- A fixed axle for two tape reels, one above the other, turning at about 215 rpm.
- Datum: the deck's top face, z up. The deck is 6 mm thick with a 5.1 mm hole.
- Bearings: 688, 8 mm bore, 5 mm wide. Two fill z = 12 to 22 mm and two z = 35 to 45 mm, with a loose 13 mm sleeve between. Whatever touches an inner ring must stay under 10.6 mm across.
- M5 lock nuts, 6.2 mm high, are used above and below. The upper one has a 1 mm washer.
- At launch the reels and tape, 0.45 kg, push sideways with 44 N at z = 28.5 mm.
- Six a year, in sealed air.

The bearings and sleeve slide on from the top, so the post is a stepped shaft, turned from 303 stainless. That steel cuts freely and grows with heat more nearly like the bearing rings than aluminium does.

A 16 mm base, 2.5 mm thick, stands on the deck. A 10.4 mm shoulder rises to z = 12 and touches only the lowest inner ring. The 8 mm journal ends at 44.7 mm, 0.3 mm below the top ring, so the nut clamps the rings and not the post.

The lower M5 stud is 13 mm long: 6 mm of deck, 6.2 mm of nut and a little over. Flats 13 mm apart on the base hold the post while that nut is tightened. At the shoulder, 44 N × 16.5 mm gives the 8 mm journal 14 MPa. The stud's 3.9 mm neck is weaker, so the nut's preload must keep the base seated: at least 44 N × 28.5 / 6.5 = 193 N.

The model, in CadQuery:

```python
"""Reel post."""

import cadquery as cq

PAN_H = 51
DECK_T = 6
DECK_TOP = PAN_H + DECK_T
REEL_W = 13
REEL_Z = DECK_TOP + 12
REEL_PITCH = 20
STUDS, POST_FLATS = (13, 7), 13  # length of the M5 stud below the base (the 7 belongs to another part), and width across the flats


def section(*points):
    """The half section of a turned piece, as (radius, height)."""
    return cq.Workplane("XZ").polyline(points).close()


JOURNAL = 8
SHOULDER = 10.6


def m5_end(z, way, length):
    """From the axis outward: an M5 stud with its relief, on a shoulder at z."""
    return (0, z + way * length), (1.9, z + way * length), (2.5, z + way * (length - 0.6)), (2.5, z + way * 1.6), (1.95, z + way * 1.6), (1.95, z)


def journal(z0, z1):
    """From a shoulder at z0 to a chamfered end at z1, which stops short of the last ring's face."""
    way = 1 if z1 > z0 else -1
    return (SHOULDER / 2 - 0.1, z0), (JOURNAL / 2, z0), (JOURNAL / 2, z1 - way * 0.3), (JOURNAL / 2 - 0.3, z1)


def make_bearing_post(shoulder, length, stud):
    """It seats on z = 0 and carries bearings from its shoulder up."""
    top = shoulder + length - 0.3
    post = section(
        *m5_end(0, -1, stud),
        (8, 0),
        (8, 2.5),
        (SHOULDER / 2 - 0.1, 2.5),
        *journal(shoulder, top),
        *reversed(m5_end(top, 1, 8)),
    ).revolve(360, (0, 0, 0), (0, 1, 0))
    # spanner flats
    flats = cq.Workplane("XY").rarray(1, POST_FLATS + 5, 1, 2).rect(20, 5).extrude(2.5)
    return post.cut(flats)


result = make_bearing_post(REEL_Z - DECK_TOP, REEL_PITCH + REEL_W, STUDS[0])
```
